Two sealed lead batteries, each 77 × 181 × 167 mm and 6 kg, stand side by side in a forklift attachment with a 9 mm gap between them, and something must keep their feet from sliding on the steel floor. From the middle of that gap, the floor has two M8 threads at y ±45, whose long screws pass up through the gap to a strap on top. Side by side means along x. There is room from x −92 to 87 and from y −101 to 95, less 7 mm at the two negative limits, where wall welds run. Braking and kerbs shake the batteries with up to 2 g, and a cracked case may leak acid. Make it for 60 units a year.

Because the strap already holds the batteries down, this part only has to stop them sideways. A shallow tray does that, laser-cut from 2 mm stainless 304, which needs no paint that acid could lift. Battery acid does attack bare 304, though, and runs out at the open corners onto the floor. After a leak, both must be rinsed with soda solution, and the tray replaced if it is eaten.

Inside it measures 164.6 × 182.6 mm: two batteries and their gap, plus 1.6 mm of play. Outside it is 168.6 × 186.6 mm, which fits between the welds and the far limits.

Four lips 20 mm high are bent up. Each is only 110 mm long and centred on its side, so the corners stay open: the brake has room, and no corner needs welding. At 2 g both batteries push with 235 N. Even at the top edge of one lip that gives about 58 MPa at the bend.

Toward the gap, the lips alone stop neither battery: after 0.5 mm it would meet the strap's screws, which can chafe through its case. So a 70 mm length of bright 20 × 10 mm flat bar, also 304, stands on edge between the two screws, with its edges broken. It takes up 1 mm of the play and leaves each battery 0.3 mm. The cases stay 1 mm off the screws, or 0.5 mm if the tray has shifted in its holes.

The bar is welded to the tray's floor across its two ends only, where no battery stands, and the welds are pickled. At 2 g one battery pushes it with 118 N. Even at the bar's top edge that gives about 35 MPa in welds with a 2 mm throat. Above the bar the strap keeps the batteries upright: each tips with about 5.2 N m, which takes some 120 N at the strap's edge, 45 mm out. The strap gives under 0.1 mm there, so the top of a case leans less than 0.4 mm and still clears the screws.

Two 9 mm holes at y ±45 let the strap's screws through to the floor, and these hold the tray too.

The model, in FreeCAD:

```python
"""Battery tray."""

import FreeCAD as App
import Part
from FreeCAD import Vector

CLEAR = {3: 3.4, 4: 4.5, 5: 5.5, 6: 6.6, 8: 9, 10: 11}
SIDES = (-1, 1)
BATTERY = (77, 181, 167)
BATTERY_X = (425, 511)
STRAP_SCREWS = 90
TRAY_T, TRAY_BEND, TRAY_PLAY, TRAY_LIP = 2, 2, 1.6, (110, 20)
TRAY = (BATTERY_X[1] - BATTERY_X[0] + BATTERY[0] + TRAY_PLAY, BATTERY[1] + TRAY_PLAY)
TRAY_BAR = (10, 70, 20)  # thicker than the strap's screws, it keeps the batteries off them


def centred_box(length, width, height, z=0):
    """A box centred on the Z axis, standing at height z."""
    return Part.makeBox(length, width, height, Vector(-length / 2, -width / 2, z))


def rounded_box(length, z, radius):
    """A box as wide as the lips and up to their top, its bottom edges along Y rounded."""
    box = centred_box(length, TRAY_LIP[0], TRAY_LIP[1] - z, z)
    edges = [e for e in box.Edges
             if abs(e.CenterOfMass.z - z) < 1e-6 and abs(e.CenterOfMass.y) < 1e-6]
    return box.makeFillet(radius, edges)


tray = centred_box(TRAY[0] - 2 * TRAY_BEND, TRAY[1] - 2 * TRAY_BEND, TRAY_T)
lips = []
for angle, inside in zip((0, 90), TRAY):
    outer = rounded_box(inside + 2 * TRAY_T, 0, TRAY_BEND + TRAY_T)
    inner = rounded_box(inside, TRAY_T, TRAY_BEND)
    lips.append(outer.cut(inner).rotated(Vector(0, 0, 0), Vector(0, 0, 1), angle))
tray = tray.multiFuse(lips).removeSplitter()

for s in SIDES:
    tray = tray.cut(Part.makeCylinder(CLEAR[8] / 2, TRAY_T + 2, Vector(0, s * STRAP_SCREWS / 2, -1)))

bar = centred_box(*TRAY_BAR, z=TRAY_T)  # welded on across its ends

result = tray.fuse(bar).removeSplitter()
Part.show(result)
```
